A sweeper's side brush hangs on an arm that a linear actuator lifts, and a pair of lugs on each arm, 400 lugs a year, takes the actuator's 8 mm pin. Measured from the arm's pivot, the brush is 300 mm ahead, the pin lifts at 150 mm ahead and 32 mm up, and the arm's steel floor, to which the lugs are joined, lies 30.5 mm down. The actuator pulls up with 1.5 kN at most, shared by two lugs, and the brush must be free to ride up 40 mm over a bump while the actuator stands still.

Free travel of 40 mm at the brush is 20 mm at the pin, which sits at half the distance. So the pin runs in an upright slot, 28.2 × 8.2 mm, instead of a round hole. The actuator lifts against the slot's upper end; over a bump the lug rises and the pin moves down the slot.

Each lug carries 750 N. In 4 mm S235 the pin presses with 750 / (8 × 4) = 23 MPa. About 10 mm of metal above the slot and 11 mm beside its upper end leave plenty in hand.

The outline widens from 26 mm at the top to 50 mm at the floor, for a long weld against side pull. It is laser-cut flat, with a rounded top, and coated with the arm after welding.

The model, in CadQuery:

```python
"""Arm lug. The slot lets the brush ride up over a kerb while the actuator stands still."""

import cadquery as cq

ARM_FLOOR = -34.5
ARM_PIN = (-150, 32)  # the actuator's pin on the arm

y, z = ARM_PIN
lug = (
    cq.Workplane("XY")
    .polyline([(y - 25, ARM_FLOOR + 4), (y + 25, ARM_FLOOR + 4), (y + 13, z + 14), (y - 13, z + 14)])
    .close()
    .extrude(4)
    .edges("|Z and >Y")
    .fillet(12)
)
slot = cq.Workplane("XY").center(y, z - 10).slot2D(28.2, 8.2, 90).extrude(4)

result = lug.cut(slot)
```
